Two reflective optical sensors watch the travel of a lift's wedge from below, and they need a target that moves with it. Each must see the target between the limits and lose it beyond its own.

Measure along the travel from the wedge's end face when that face touches its stop post. The wedge moves 30 mm away from there.
- Lower sensor: at 32 mm, 5.5 mm to one side of the centre line. It must trip at 1 mm of travel.
- Upper sensor: at 29.5 mm, 5.5 mm to the other side. It must trip at 29 mm.
- Mounting face: the wedge's flat black underside, reaching 15.5 mm back from the end face. Within 9 mm of the centre line, bores for other parts run 3.5 mm above it.
- Room: 31 mm between guide blocks, 33.5 mm back from the end face to a fixed bracket when the wedge is at the far end of its 30 mm, and 4.6 mm down to the sensor board.

It carries only its own weight. Clean-room air, 300 a year.

The two trip points fix both ends of the target. At 1 mm of travel its rear edge must be over the lower sensor, so it ends 32 - 1 = 31 mm behind the wedge's end face. At 29 mm its front edge must be over the upper one, so it starts 29.5 - 29 = 0.5 mm behind that face. The length is therefore 30.5 mm, and the wedge, not the flag, meets the post.

A flat strip does this. I laser-cut it from 0.5 mm stainless 304 and leave it bright, because the sensors work by reflection. About half its length reaches out behind the mounting face.

Two 2.4 mm holes for M2 screws lie 8 mm from the front edge, under solid metal, and 11.5 mm either side of centre. There the screw heads pass well beside the sensors. The 28 mm width leaves 1.3 mm of metal outside each hole and 1.5 mm to the guide blocks. The holes let the flag shift by 0.2 mm, little against the 1 mm between trip and stop.

The part in OpenSCAD (millimetres):

```openscad
// Limit flag. A bright strip under the wedge, for the lift's limit sensors
// x runs back from the flag's front edge, which lies 0.5 mm behind the wedge's end face.

$fn = 96;
eps = 0.01;

CLEAR_2 = 2.4;

FLAG = [30.5, 28, 0.5];
FLAG_HOLES = [for (y = [-11.5, 11.5]) [8, y]];
corner_r = 1;

// A rectangle with rounded corners, given by its edges.
module span(u0, u1, v0, v1, r) {
    translate([u0 + r, v0 + r])
        offset(r = r)
            square([u1 - u0 - 2 * r, v1 - v0 - 2 * r]);
}

module flag() {
    difference() {
        linear_extrude(height = FLAG[2])
            span(0, FLAG[0], -FLAG[1] / 2, FLAG[1] / 2, corner_r);

        for (p = FLAG_HOLES)
            translate([p[0], p[1], -eps])
                cylinder(d = CLEAR_2, h = FLAG[2] + 2 * eps);
    }
}

flag();
```
